- Insulates the rear end of a stepper motor's stator, shapes the coil ends and carries a wiring board.
- Datum: stack's rear face, on the axis; heights run rearward.
- Stack: eight stems 5 wide; slots between octagons 19.2 and 24.9 from axis to flats, mouths 2.3; bore radius 17.5. Slot films 0.2 thick stand 0.55 out, notched 3.3 deep at the slots' back corners.
- Coils: four layers of 0.7 wire, 3 high, wound under tension by needle.
- Each coil ties off on two pins, 0.8 × 7, at (±7.3, 24.1) from its pole's centreline. They must reach 1 past the board.
- Board: 1 thick, underside at 5.2, edge notches 1.6 wide at radius 26.1; angles 22.5, 67.5, 112.5, 202.5 and 292.5 degrees.
- Surrounding hollow: octagon 26.2 to flats, round a hub of radius 17.9 at the stack that widens rearward by 2 degrees a side.
- Up to 130 °C, near soldering.
- 100,000 a year.

Wire tension, heat and a hundred thousand pieces point to a moulding in flame-retardant nylon with 30% glass. A plate 1.3 thick covers the stems, its edges rounded to 0.55 where the wire bends over. Recesses 0.7 deep underneath take the film ends, under a ledge that runs out thin where the wire bends.

Inner lips rise to 4.4, just above the coils at 4.3, and hold the inner rows. The outer ring is only 2.7 high, because the coils' tails cross it to their pins. Pin holes are 0.72 across and 2.5 deep, so the pins press in and end at 7.2, 1 past the board.

Eight tongues, 3 long, drop into the slots' back corners and locate the piece. Five posts stop the board at 5.2, clear of the coils. Their 1.4 studs pass its notches and are heat-staked to heads of 2.7, so the solder joints don't carry the board.

The model, in CadQuery:

```python
"""Rear insulator."""

import cadquery as cq
from math import atan, atan2, cos, degrees, hypot, radians, sin, tan

POLES = 8
STEM_W, SLOT_BACK, SHOE_BACK, SLOT_R, SLOT_MOUTH = 5, 24.9, 19.2, 0.6, 2.3
ROOM_DRAFT = 2
CORE_DRAFT = 3
LINER_T = 0.2
LINER_PLAY = 0.02
PLATE_T, RECESS_H, COIL_SEAT_R, FORMER_DRAFT = 1.3, 0.7, 0.55, 0.5
RING_OUT = 25.7
RING_R = 1
REAR_RING_H = 2.7
LIP_IN, LIP_OUT, LIP_H = 18.4, 19.4, 4.4
BLOCK_X, BLOCK_Y, TONGUE_L = 6.1, 22.9, 3  # blocks in the slots' back corners; their tongues locate an insulator in the stack
TAIL_WAY_W, TAIL_WAY_DEPTH = 12.5, 0.8  # in the rear ring, where the tails turn toward their pins
POST_D, POST_R, POST_H, POST_ANGLES = 2.4, 26.1, 5.2, (22.5, 67.5, 112.5, 202.5, 292.5)  # unevenly spaced: the board can't go on turned about the axis, though the posts would take it upside down
STUD_D, STUD_OUT, STUD_POINT = 1.4, 2.4, 0.4  # on the posts, as moulded: they enter the board 1.4 before the pins do
STAKE_D, STAKE_TOP, STAKE_H = 2.7, 2.3, 0.7
PIN_X = 7.3
PIN_Y = 24.1
PIN_D = 0.8
PIN_GRIP = 0.08
PIN_DEPTH = 2.5
BOARD_T = 1
POLE_ANGLE = 360 / POLES
PINS = [(PIN_X, PIN_Y), (-PIN_X, PIN_Y)]
LINED = LINER_PLAY + LINER_T


def polar(radius, angle):
    return radius * cos(radians(angle)), radius * sin(radians(angle))


def level(z):
    return cq.Workplane("XY", origin=(0, 0, z))


def octagon(half_width, corner=0):
    outline = cq.Sketch().regularPolygon(half_width / cos(radians(POLE_ANGLE / 2)), POLES, POLE_ANGLE / 2)
    return outline.vertices().fillet(corner) if corner else outline


def room(back, z, height, angle=0):
    """The space between the corner blocks, out to back; drawn from z, it narrows to its nominal size over height."""
    grow = abs(height) * tan(radians(angle))
    bays = (
        level(z)
        .polarArray((SHOE_BACK + back) / 2, 0, 360, POLES)
        .rect(back - SHOE_BACK + 2 * grow, 2 * (BLOCK_X + grow))
        .extrude(height, taper=angle)
    )
    return level(z).placeSketch(octagon(BLOCK_Y + grow)).extrude(height, taper=angle).union(bays)


def winding_slots():
    """The eight slots between yoke, stems and shoes."""
    return (
        octagon(SLOT_BACK)
        .regularPolygon(SHOE_BACK / cos(radians(POLE_ANGLE / 2)), POLES, mode="s")
        .parray(SLOT_BACK, 0, 360, POLES)
        .rect(14, STEM_W, mode="s")
        .reset()
        .vertices()
        .fillet(SLOT_R)
    )


def liner_recesses():
    """Take the liners' ends, under a ledge that keeps the wire off them."""
    return level(0).placeSketch(winding_slots()).extrude(RECESS_H).intersect(room(RING_OUT, 0, RECESS_H))


def tongues():
    """In the back corner of each slot, beside the coils and beyond the needle's tip."""
    return (
        level(0)
        .placeSketch(octagon(SLOT_BACK - LINER_PLAY, SLOT_R))
        .extrude(-TONGUE_L, taper=CORE_DRAFT)
        .cut(room(RING_OUT, -TONGUE_L, TONGUE_L, CORE_DRAFT))
    )


def insulator(ring_height):
    """An end plate over the stems, with a ring outside the coil ends, lips inside them, and eight tongues."""
    back = SLOT_BACK - LINED
    lips = (
        octagon(LIP_OUT)
        .circle(LIP_IN, mode="s")
        .parray(SHOE_BACK, POLE_ANGLE / 2, 360, POLES)
        .rect(5, SLOT_MOUTH, mode="s")
        .reset()
        .clean()
    )
    # Rounds the end plate's edges where the wire bends over them.
    plate = (
        cq.Workplane("XY")
        .box(back - LIP_OUT, STEM_W + 2 * LINED, PLATE_T, centered=(False, True, False))
        .edges("|X and >Z")
        .fillet(COIL_SEAT_R)
        .translate((LIP_OUT, 0, 0))
    )
    former = (
        level(0)
        .placeSketch(octagon(RING_OUT, RING_R))
        .extrude(ring_height, taper=ROOM_DRAFT)
        .cut(room(back, 0, PLATE_T))
        .cut(room(back, ring_height, PLATE_T - ring_height, FORMER_DRAFT))
        .union(level(0).placeSketch(lips).extrude(PLATE_T))
    )
    for pole in range(POLES):
        former = former.union(plate.rotate((0, 0, 0), (0, 0, 1), pole * POLE_ANGLE))
    return (
        former
        .union(level(PLATE_T).placeSketch(lips).extrude(LIP_H - PLATE_T, taper=FORMER_DRAFT))
        .union(tongues())
        .cut(liner_recesses())
    )


staked = True

ways = (
    level(REAR_RING_H)
    .polarArray(SLOT_BACK, 0, 360, POLES)
    .rect(2 * (SLOT_BACK - BLOCK_Y + 1), TAIL_WAY_W)
    .extrude(-TAIL_WAY_DEPTH, taper=CORE_DRAFT)
)
former = insulator(REAR_RING_H).cut(ways)
for x, y in PINS:
    former = former.cut(
        level(REAR_RING_H)
        .polarArray(hypot(x, y), degrees(atan2(y, x)), 360, POLES)
        .circle((PIN_D - PIN_GRIP) / 2)
        .extrude(-PIN_DEPTH)
    )

posts = [polar(POST_R, angle) for angle in POST_ANGLES]
former = former.union(level(REAR_RING_H).pushPoints(posts).circle(POST_D / 2).extrude(POST_H - REAR_RING_H))
former = former.union(level(POST_H).pushPoints(posts).circle(STUD_D / 2).extrude(BOARD_T))
ends = level(POST_H + BOARD_T).pushPoints(posts)
if staked:
    stake_angle = degrees(atan((STAKE_D - STAKE_TOP) / 2 / STAKE_H))
    former = former.union(ends.circle(STAKE_D / 2).extrude(STAKE_H, taper=stake_angle))
else:
    former = former.union(ends.circle(STUD_D / 2).extrude(STUD_OUT))
    former = former.faces(">Z").edges().chamfer(STUD_POINT)

result = former
```
